A show figure seems to breathe because something pushes its flanks out from inside. This piece is what touches the skin.

- It sits on a ring of 6 mm steel rod, 180 mm in diameter on its centre line, carried by a rocking arm behind it.
- In front lies soft foam skin, 26 mm thick. No edge or ring may show through it.
- Each push moves the ring 20 mm outward, 12 times a minute, 8 h a day. Allow 150 N, spread over the skin.
- The nearest ribs of the body stand 150 mm from the ring's centre.
- It should add little mass to the arm and must not wear the foam.
- 60 a year.

A bare ring would print a circle on the flank, so the pad is a shallow dome that closes it. It rises 18 mm and is 190 mm across, well inside the ribs. The outside curves down to the rim and rounds over at the edge, so the foam slides off without meeting a corner.

The wall is 2 mm. Over the full disc, 150 N makes only 0.005 MPa, so a thin shell does, and it keeps the arm light. The rim is solid and has a half-round groove of 3.1 mm radius. That seats the 6 mm rod to half its depth, with 0.1 mm for glue.

Sixty a year would not repay an injection mould. PA12 printed from powder needs neither mould nor supports under the dome, and it is tough enough to flex at every breath. But it comes out grainy, and left so would rub the foam like fine sandpaper 5760 times a day. So each pad is vapour-smoothed after printing, which leaves dome and rounded edge sleek. The vapour smooths the groove too, so that is sanded dull again before the pad is glued to its ring.

The model, in CadQuery:

```python
"""Paddle pad. A smooth dome on the paddle's loop, which spreads its push over the flank."""

import cadquery as cq

HOOP_ROD = 6
FIT_UP = 0.1
PADDLE_R = 90
PAD_DOME, PAD_WALL = 18, 2

# PA12 printed from powder, then vapour-smoothed, as the dome rubs the foam; the groove is sanded dull for the glue.

rim, seat = PADDLE_R + 5, PADDLE_R - 5
groove = HOOP_ROD / 2 + FIT_UP


def dome_radius(reach, drop):
    """Radius of an arc that is level on the axis and falls by drop at reach."""
    return (reach**2 + drop**2) / (2 * drop)


outside = dome_radius(rim - 3, PAD_DOME - 5)
inside = dome_radius(seat, PAD_DOME - PAD_WALL - 5)

result = (
    cq.Workplane("XZ")
    .moveTo(0, PAD_DOME)
    .radiusArc((rim - 3, 5), outside)
    .tangentArcPoint((rim, 0), relative=False)
    .lineTo(PADDLE_R + groove, 0)
    .threePointArc((PADDLE_R, groove), (PADDLE_R - groove, 0))
    .lineTo(seat, 0)
    .lineTo(seat, 5)
    .radiusArc((0, PAD_DOME - PAD_WALL), -inside)
    .close()
    .revolve(360, (0, 0, 0), (0, 1, 0))
)
```
